Slender struts keep a drone's spray booms from drooping and swinging. Design the plain member between a strut's two end fittings.

1. Each fitting ends in a round spigot, 10.7 mm across and 20 mm long. The shoulders behind the spigots face each other 1,371.5 mm apart.
2. From pin to pin the whole strut measures 1,461.5 mm.
3. It is pulled with 20 N when the drone takes 2 g, and pushed with the same force when a gust lifts the boom.
4. It hangs far out on an aircraft, so every gram counts.
5. It is exposed to sun and pesticide.
6. 800 a year.

The push decides, since a long thin strut buckles long before it is overstressed. A 12 x 0.5 mm tube in 6061-T6 has a second moment of 299 mm⁴. It buckles at π² x 69,000 x 299 / 1,461.5² = 95 N, nearly five times the load, and weighs 67 g. A solid rod of the same weight would be 4.8 mm thick and buckle at 8 N.

The 11 mm bore leaves 0.15 mm all round each spigot for adhesive. Bonding needs no holes or heat, which a 0.5 mm wall would take badly.

So the part is a straight length of tube, sawn square to 1,371.5 mm so that both ends meet their shoulders, then painted.

The part in FreeCAD (millimetres):

```python
"""Stay."""

import FreeCAD as App
import Part
from FreeCAD import Vector

TUBE_Z = 493
PLATE_T, PLATE_GAP = 1.5, 40
FLOOR = TUBE_Z - PLATE_GAP / 2
FRAME_BOTTOM = FLOOR - PLATE_T
LEG_SPREAD = 200
LEG_D = 22
LEG_LEAN = 12
SKID_X = 232
SKID_Z = LEG_D / 2
SOCKET_D = 26
SOCKET_BOLT = 58
SOCKET_PLANE = App.Placement(Vector(LEG_SPREAD, 0, FRAME_BOTTOM), App.Rotation(Vector(0, 1, 0), LEG_LEAN))
BOOM_RISE = 15
POST_H = 47
COLLAR_AT = 1470
COLLAR_W = 32
STAY_D, STAY_WALL = 12, 0.5
EYE_T = 4
EYE_L = 45
BOOM = App.Placement(Vector(SKID_X, 0, SKID_Z), App.Rotation(Vector(0, 1, 0), -BOOM_RISE))
STAY_ROOT = SOCKET_PLANE.multVec(Vector(0, LEG_SPREAD - SOCKET_D / 2 - EYE_T / 2, -SOCKET_BOLT))
STAY_END = BOOM.multVec(Vector(COLLAR_AT, COLLAR_W / 2 + EYE_T / 2, POST_H))
STAY_L = (STAY_END - STAY_ROOT).Length - 2 * EYE_L
d = STAY_D
wall = STAY_WALL
start = EYE_L
end = EYE_L + STAY_L

outer = Part.makeCylinder(d / 2, end - start, Vector(start, 0, 0), Vector(1, 0, 0))
bore = Part.makeCylinder(d / 2 - wall, end - start, Vector(start, 0, 0), Vector(1, 0, 0))
tube = outer.cut(bore)

result = tube
Part.show(result)
```
